Pressing one of these recalls a station on a car radio; pulling it frees the memory for a new one. Datum: the front end of the steel bar that carries it, on the bar's centre line, measuring rearward.

- Bar end: 1.2 mm thick, 4.5 mm high with its front corners rounded to 0.45 mm, free for 9 mm, with a 1.5 mm cross hole 4 mm back.
- Front panel: from 12.7 to 14.7 mm back. Its opening is 16.2 wide, from 6.2 below to 5.9 above the centre line. The opening must never show a gap behind the button.
- Travel: 9 mm in, 6.5 mm out. A steel wall stands 30.7 mm back.
- Neighbouring buttons at 17.2 mm pitch.
- Loads: 100 N push, 60 N pull.
- At least 13 mm wide, for gloves; 70 °C.
- No side slides in tooling.
- 250,000 a year.

The travel fixes the length. Pulled out 6.5 mm, the button must still fill the opening; pushed in 9 mm, it must miss the wall. At 22 mm long it keeps 1.5 mm inside the panel in the first case and 1 mm of air in the second.

It is a hollow ABS moulding with 1.3 mm walls, open at the rear. The rear is 15.8 mm wide, which leaves 0.2 mm each side in the opening, and draft brings the front to 15.2 mm. The top curves down towards the finger, and the outer edges are rounded to 0.6 mm.

A central rib holds an 8 mm deep socket for the bar, which is cemented in; cement in the cross hole keys it. A pull of 60 N puts about 0.9 MPa on the cement. A push goes straight from the front wall to the bar's end, at about 23 MPa.

The model, in FreeCAD:

```python
"""Button. Z runs forward from its open rear, on the bar's centre line, and Y up; the bar's front end, the brief's datum, is at Z = 20.7."""

import math

import FreeCAD as App
import Part
from FreeCAD import Vector

BUTTON_W = 15.8
BUTTON_L = 22
BUTTON_WALL = 1.3
BUTTON_LOW, BUTTON_TOP = (-5.9, -5.3), (5.6, 5.2, 3.8)  # from the rear to the front
T = 1.2
TONGUE_H = 4.5
TONGUE_L = 8


def tapered_block(width, z, length, taper):
    """A block 20 deep in Y whose width in X narrows from z to z + length."""
    half = width / 2
    end = half - abs(length) * math.tan(math.radians(taper))
    outline = Part.makePolygon([
        Vector(-half, -10, z),
        Vector(half, -10, z),
        Vector(end, -10, z + length),
        Vector(-end, -10, z + length),
        Vector(-half, -10, z),
    ])
    return Part.Face(outline).extrude(Vector(0, 20, 0))


def button_body(inset):
    front = BUTTON_L - inset
    top = [Vector(-BUTTON_W, v - inset, front * i / 2) for i, v in enumerate(BUTTON_TOP)]
    sides = tapered_block(BUTTON_W - 2 * inset, 0, front, 0.8)
    arc = Part.Arc(*top).toShape()
    lines = Part.makePolygon([
        top[2],
        Vector(-BUTTON_W, BUTTON_LOW[1] + inset, front),
        Vector(-BUTTON_W, BUTTON_LOW[0] + inset, 0),
        top[0],
    ])
    profile = Part.Face(Part.Wire([arc] + lines.Edges))
    return profile.extrude(Vector(2 * BUTTON_W, 0, 0)).common(sides).Solids[0]


floor = BUTTON_L - BUTTON_WALL
# a rib stays, with the socket in which the lock bar is cemented
rib = tapered_block(3.6, floor, -TONGUE_L, 1)
socket = Part.makeBox(
    T + 0.1,
    TONGUE_H + 0.1,
    TONGUE_L,
    Vector(-(T + 0.1) / 2, -(TONGUE_H + 0.1) / 2, floor - TONGUE_L),
)

body = button_body(0)
body = body.makeFillet(0.6, [e for e in body.Edges if e.BoundBox.ZMax > 0.1])

result = body.cut(button_body(BUTTON_WALL).cut(rib)).cut(socket).removeSplitter()
Part.show(result)
```
